A welded hood keeps rain and fingers off the chain that turns a boat's feed drum. Its top is round and its foot is wide. Design the side that joins the two; the same piece serves left and right, 400 a year.

Looking along the drum, measure from its axis. The round top ends 108.1 mm out and 75.7 mm down. At the foot there is a floor whose upright edge has its outer face 205.2 mm out. The floor's top is 298.5 mm down and its edge ends 319.5 mm down. An M5 thread sits in that edge, 312 mm down, at the middle of the side's length.

The hood's front plate is 0.8 mm stainless and reaches 321 mm down. From its back face to the open rear is 149.2 mm. The hood is lifted off for service and must be light. Loads are knocks by hand; rain and spray are constant.

The side has to slope outward by 24 degrees from the round top, then stand upright against the floor's edge to be screwed there. One shallow fold in a flat sheet does both.

The fold lies 296 mm down, 2.5 mm above the floor, so the whole lip below it can lie flat on the edge. The lip is about 25 mm high and ends level with the front plate's foot. Its one hole, 5.5 mm, is 9 mm above the lower end and halfway along.

The slope is about 241 mm long and the piece 149.2 mm wide, which fills the space behind the front plate.

I keep to 0.8 mm stainless 304, as in that plate. Equal thicknesses weld with little burn-through, and the hood stays light. The fold and the welded edges give the sheet its stiffness against knocks. With the hole in the middle, the piece has no hand, so one blank serves both sides.

The model, in build123d:

```python
"""Cover side. A sloping side with its upright lip; the origin is the middle of the lip's lower edge, on its inner face."""

import math
from build123d import *

COVER_T = 0.8
M5_HOLE = 5.5
COVER_FRONT, COVER_BACK, HOOD_R, HOOD_UNDER = -175, -25, 132, 35
COVER_HALF, COVER_KNEE, COVER_FOOT = 206, -296, -321
CREASE = (HOOD_R * math.cos(math.radians(HOOD_UNDER)), -HOOD_R * math.sin(math.radians(HOOD_UNDER)))
COVER_L = COVER_BACK - COVER_FRONT - COVER_T
COVER_SCREW_Z = -312


def outline(*corners, holes=(), slots=()):
    """A sketch through corners (x, y) or (x, y, radius), with holes (x, y, d) and slots (x, y, length, width, angle)."""
    with BuildSketch() as sketch:
        Polygon(*[c[:2] for c in corners], align=None)
        for x, y, radius in [c for c in corners if len(c) == 3]:
            fillet(sketch.vertices().sort_by_distance((x, y, 0))[0], radius)
        for x, y, d in holes:
            with Locations((x, y)):
                Circle(d / 2, mode=Mode.SUBTRACT)
        for x, y, length, width, angle in slots:
            with Locations((x, y)):
                SlotOverall(length, width, rotation=angle, mode=Mode.SUBTRACT)
    return sketch.sketch


def flange(sheet, a, b, angle, t, leg):
    """Bends the sheet, whose underside is that plane, at its edge from a to b, with an inside radius of t.

    The leg lies to the left of that way, and its sketch has its origin at a. Returns the leg's plane.
    """
    start, end = sheet.from_local_coords((*a, 0)), sheet.from_local_coords((*b, 0))
    along, up = (end - start).normalized(), sheet.z_dir
    pivot = Axis(start + up * (2 * t if angle > 0 else -t), along if angle > 0 else -along)
    edge = Face(Wire.make_polygon([start, end, end + up * t, start + up * t]))
    revolve(edge, pivot, abs(angle))
    turn = Axis((0, 0, 0), along)
    plane = Plane(pivot.position + (start - pivot.position).rotate(turn, angle), x_dir=along, z_dir=up.rotate(turn, angle))
    extrude(plane * leg, t, dir=plane.z_dir)
    return plane


FLARE = math.degrees(math.atan2(COVER_HALF - CREASE[0], CREASE[1] - COVER_KNEE))

set_back = 2 * COVER_T * math.tan(math.radians(FLARE / 2))
lip = COVER_KNEE - COVER_FOOT - set_back
slant = math.hypot(COVER_HALF - CREASE[0], CREASE[1] - COVER_KNEE) - set_back
with BuildPart() as side:
    extrude(outline((-COVER_L / 2, 0), (COVER_L / 2, 0), (COVER_L / 2, lip), (-COVER_L / 2, lip), holes=[(0, COVER_SCREW_Z - COVER_FOOT, M5_HOLE)]), COVER_T)
    flange(Plane.XY, (-COVER_L / 2, lip), (COVER_L / 2, lip), -FLARE, COVER_T, outline((0, 0), (COVER_L, 0), (COVER_L, slant), (0, slant)))

result = side.part
```
